Cables cross a walkway between an operator's console and a cutting cell. They need a cover that people can step on.

- The cables lie on the floor in twelve lanes at 22 mm pitch, with thin ones stacked. The thickest is 22 mm across.
- The cover runs for 980 mm, and its far end slips under the cell's wall panel, whose lower edge is 50 mm above the floor.
- One person of 100 kg may stand on it with one foot.
- It must lift off by hand when a cable is added, and it must not slide about underfoot.
- Indoors, with dust and some water from cleaning.
- 12 a year.

Twelve lanes at 22 mm pitch take up 264 mm, so the channel is 300 mm wide inside. It is 39 mm high inside and stands on 3 mm of rubber, which leaves 20 mm over the thickest cable for thin ones on top. Outside it is 42 mm high, or 46 mm with the rubber and up to 1 mm of coating, and passes under the wall panel with 4 mm to spare.

The top is the part that bends. One foot puts 1.0 kN on a 300 mm span. If 300 mm of the length shares it, the moment of 75 N m on 450 mm³ gives 167 MPa. Sheet of 3 mm S235 carries that without a middle rib, which would get in the cables' way.

The section is laser cut and folded with four bends, like a hat. Flanges 40 mm wide spread the load on the floor and keep the cover from tipping when someone steps on its edge.

It has no fixings, and at about 18 kg with its ramps and rubber it lifts off by hand. A person's weight alone doesn't keep it from sliding underfoot: a step pushes sideways with a fifth or more of the weight that it puts down, and bare flanges on a wet or dusty floor may not hold that. So 3 mm rubber strips are glued under both flanges.

Without ramps it would be a trip hazard, as its sides would stand upright, 45 mm high on the rubber, across a walkway. So each side has a ramp of the same sheet, welded on along the top edge and ground flush. It falls 39 mm over 117 mm, a slope of 1 in 3, and a foot bends this short span less than the top. It ends in a flat lip 30 mm wide with the same 3 mm rubber under it, as a foot low on the ramp would otherwise press on a bare edge that can slide. Ramps and top have a non-slip coating with grit, because a shoe slips on smooth steel that is wet, and most of all on a slope.

The model, in build123d, shows the steel without its rubber, coating and weld beads:

```python
"""Floor duct. Covers the cables between the console and the cell.
It lies on 3 mm rubber strips, glued under its flanges and lips, which aren't drawn"""

from build123d import *

CELL_Y = 1570
CONSOLE_REAR = -2850
FLOOR_DUCT_W = 300
FLOOR_DUCT_H = 42
FLOOR_DUCT_T = 3
FLOOR_DUCT_RAMP, FLOOR_DUCT_LIP = 117, 30  # widths of the slope along each side, 1 in 3, and of the flat at its foot
UP, DOWN, LEFT, RIGHT, FRONT, REAR = (Vector(v) for v in ((0, 0, 1), (0, 0, -1), (-1, 0, 0), (1, 0, 0), (0, -1, 0), (0, 1, 0)))
ACROSS = {"X": Plane.YZ, "Y": Plane.ZX, "Z": Plane.XY}  # a section's first size lies along the next axis


def outline(points, r=0):
    with BuildSketch() as section:
        with BuildLine():
            FilletPolyline(*points, radius=r, close=True) if r else Polyline(*points, close=True)
        make_face()
    return section.sketch


def run(section, axis, start, end, at=(0, 0), mode=Mode.ADD):
    """Extrudes a section along an axis, from start to end."""
    plane = ACROSS[axis]
    extrude(plane.offset(start) * Pos(*at) * section, end - start, dir=plane.z_dir, mode=mode)


def folded(points, t, r):
    """Section of a sheet that is bent along the points of one face; the metal lies to their left, r is the inside radius."""
    points = [Vector(p) for p in points]
    ways = [(b - a).normalized() for a, b in zip(points, points[1:])]
    lefts = [UP.cross(w) for w in ways]
    other = [p + (a + b) * (t / (1 + a.dot(b))) for p, a, b in zip(points, lefts[:1] + lefts, lefts + lefts[-1:])]
    with BuildSketch() as section:
        add(outline(points + other[::-1]))
        for k in range(1, len(points) - 1):
            inner, outer = (other[k], points[k]) if ways[k - 1].cross(ways[k]).Z > 0 else (points[k], other[k])
            for corner, radius in ((inner, r), (outer, r + t)):
                fillet(section.vertices().sort_by_distance(corner)[0], radius)
    return section.sketch


FLOOR_DUCT_YS = (CONSOLE_REAR + 330, -CELL_Y + 30)

half, inside = FLOOR_DUCT_W / 2, FLOOR_DUCT_H - FLOOR_DUCT_T
foot = half + FLOOR_DUCT_RAMP
ramp = [(FLOOR_DUCT_H, half), (FLOOR_DUCT_T, foot), (FLOOR_DUCT_T, foot + FLOOR_DUCT_LIP)]  # its upper face
with BuildPart() as cover:
    run(folded([(0, -half - 40), (0, -half), (inside, -half), (inside, half), (0, half), (0, half + 40)][::-1], FLOOR_DUCT_T, FLOOR_DUCT_T), "Y", *FLOOR_DUCT_YS)
    for points in (ramp, [(z, -x) for z, x in ramp[::-1]]):  # welded on along the top's edges
        run(folded(points, FLOOR_DUCT_T, FLOOR_DUCT_T), "Y", *FLOOR_DUCT_YS)

result = cover.part
```
